Crews take the gimbal off their drone for transport. This piece stays on the gimbal and plugs into a clamp on the aircraft.

Heights are measured down from the mounting plate's underside. The clamp is a slit ring of 50 mm bore, 14 mm tall, right under the plate. Its M6 screw crosses 7 mm down, 26 mm from the axis. With the screw in place the gimbal must neither drop nor turn, even if the ring is slack.

The pan motor's flange lies 24 mm down: 46 mm across, with a 20 mm pilot 2 mm high, four M4 threads on a 38 mm circle and a 3 mm dowel position 19 mm from the axis, midway between two of the threads and on the side where the clamp's screw crosses. A 2.6 mm lead passes the centre.

It carries 13 kg and up to 38 N·m. Twenty a year.

It is round, so I turn it from 6061-T6, then drill it and mill one notch.

The neck is 49.95 mm, 0.05 under the clamp's bore, so it slides in by hand and the ring closes on it at once. Its top edge is tapered to find the bore. Below the ring the body widens to a 60 mm rim.

A flat notch 6.6 mm high is cut 22.7 mm from the axis. The M6 screw's near side lies at 23 mm, so it passes freely, yet it stands about 2 mm inside the neck's outline. That blocks both dropping and turning until the screw is out.

Underneath, a 20.05 mm recess, 2.5 mm deep, centres the motor's pilot, and a 2.98 mm hole takes the dowel as a press fit. Four M4 screws go in from above through 8 mm counterbores that leave 9 mm of grip. The lead has a 16 mm bore.

CAD program (OpenSCAD, mm):

```openscad
// Gimbal adapter. The release screw squeezes its neck and lies in its notch: the gimbal can't drop or turn until that screw is right out.
// z = 0 is its underside, on the motor's flange, and z points up; the mounting plate's underside is at z = 24.

$fn = 96;
eps = 0.01;

CLEAR_4 = 4.5;
CLEAR_6 = 6.6;
SINK_D = 8;  // counterbore for an M4 cap screw
LEAD_IN = 0.5;
PIN_D = 3;
PIN_SEAT = 6;
PRESS = 0.02;
PIN_HOLE = PIN_D - PRESS;  // reamed for a press fit
ADAPTER_H = 24;
ADAPTER_D = 49.95;
ADAPTER_RIM = 60;
ADAPTER_RIM_H = 6;
ADAPTER_BORE = 16;
RELEASE_H = 14;
PINCH_Y = 26;
FLANGE_BOLTS = 38;
PILOT_D = 20;
PILOT_H = 2;

module ring(d, count = 4, start = 45) {
    for (k = [0 : count - 1])
        rotate([0, 0, start + 360 * k / count])
            translate([d / 2, 0, 0])
                children();
}

// A solid of revolution about z from [diameter, z] corners.
module turned(profile) {
    rotate_extrude()
        polygon([for (p = profile) [p[0] / 2, p[1]]]);
}

DOWEL_AT = [0, FLANGE_BOLTS / 2];
PILOT_BORE = PILOT_D + 0.05;
PILOT_DEEP = PILOT_H + 0.5;
FLANGE_GRIP = 9;
NOTCH_Y = PINCH_Y - CLEAR_6 / 2;
NOTCH_Z = ADAPTER_H - RELEASE_H / 2 - CLEAR_6 / 2;
ADAPTER_PROFILE = [
    [ADAPTER_BORE, ADAPTER_H],
    [ADAPTER_D - 2, ADAPTER_H],
    [ADAPTER_D, ADAPTER_H - 2],
    [ADAPTER_D, ADAPTER_RIM_H + 3],
    [ADAPTER_RIM, ADAPTER_RIM_H],
    [ADAPTER_RIM, 0],
    [PILOT_BORE + 1, 0],
    [PILOT_BORE, LEAD_IN],
    [PILOT_BORE, PILOT_DEEP],
    [ADAPTER_BORE, PILOT_DEEP]
];

difference() {
    turned(ADAPTER_PROFILE);

    // flange screws and their counterbores
    ring(FLANGE_BOLTS) {
        translate([0, 0, -eps])
            cylinder(d = CLEAR_4, h = ADAPTER_H + 2 * eps);
        translate([0, 0, FLANGE_GRIP])
            cylinder(d = SINK_D, h = ADAPTER_H);
    }

    // dowel
    translate([DOWEL_AT[0], DOWEL_AT[1], -eps])
        cylinder(d = PIN_HOLE, h = PIN_SEAT + eps);

    // release screw's notch
    translate([-ADAPTER_D / 2, NOTCH_Y, NOTCH_Z])
        cube([ADAPTER_D, ADAPTER_D - NOTCH_Y, CLEAR_6]);
}
```
